- Joins a robot's tilting neck servo to the panning servo in its head.
- Datum: the centre of the tilt servo, on its level axis.
- Tilt servo: a 20 mm disc on each side, with faces 23.5 mm from the datum. Each has M3 threads on a 14 mm circle (above, below, ahead and behind) and one in the centre.
- The servo's case is 37 mm wide and 20 mm deep, and rises 10 mm above the axis. It stays still while this part tilts 45 degrees each way.
- Pan servo: its 20 mm horn faces down, 44 mm above the datum, with four M3 threads on a 14 mm circle, turned 45 degrees to the tilt axis. Screws enter from below.
- The head weighs about 0.4 kg; the tilt servo peaks at 3.2 N m.
- Dry rooms; 30 a year.

Two parallel discs and a horn above them call for a bridge, and one folded strip makes it without a joint. I cut it from 2 mm 5052 and bend it four times: a flat top, a slope on each side, and two upright cheeks with 47 mm between them, to fit the discs.

The strip is 25 mm wide, and each cheek ends in a 12.5 mm radius round the tilt axis. If one cheek takes the whole 3.2 N m, the section through its three holes in line sees about 21 MPa. The servo's upper corners swing on a 14 mm radius and the underside of the top is 42 mm up, so the full tilt is clear. The horn screws go in first, before the fork is lowered over the tilt servo. All holes are 3.4 mm for M3.

The part in CadQuery (millimetres):

```python
"""Neck fork."""

import math
import cadquery as cq

NECK = 44
STRAP = 2  # light brackets
CLEAR = {2: 2.4, 2.5: 2.9, 3: 3.4, 4: 4.5, 5: 5.5, 6: 6.6}


def polar(circle, count, start=45):
    return [(circle / 2 * math.cos(a), circle / 2 * math.sin(a)) for a in (math.radians(start + 360 * k / count) for k in range(count))]


HORN_SCREWS = polar(14, 4)
TILT_FACE = 23.5
FORK_R, DISC_SCREWS = 12.5, polar(14, 4, 0) + [(0, 0)]

x, y = FORK_R, TILT_FACE + STRAP
low = -2 * FORK_R  # the legs are trimmed round below

# bent strap, wider and longer than needed
strap = (
    cq.Workplane("YZ")
    .polyline([(-y, low), (-y, 29), (-13, NECK), (13, NECK), (y, 29), (y, low)])
    .close()
    .extrude(2 * x, both=True)
    .edges("|X and (not <Z)")
    .fillet(2 * STRAP)
    .faces("|X or <Z")
    .shell(-STRAP)
)

# front view, with round ends
outline = (
    cq.Workplane("XZ")
    .moveTo(-x, 0)
    .threePointArc((0, -FORK_R), (x, 0))
    .lineTo(x, NECK + STRAP)
    .lineTo(-x, NECK + STRAP)
    .close()
    .extrude(2 * y, both=True)
)

disc_holes = (
    cq.Workplane("XZ")
    .pushPoints(DISC_SCREWS)
    .circle(CLEAR[3] / 2)
    .extrude(2 * y, both=True)
)

fork = (
    strap.intersect(outline)
    .cut(disc_holes)
    .faces(">Z")
    .workplane(origin=(0, 0, NECK))
    .pushPoints(HORN_SCREWS)
    .hole(CLEAR[3], STRAP)
)

result = fork
```
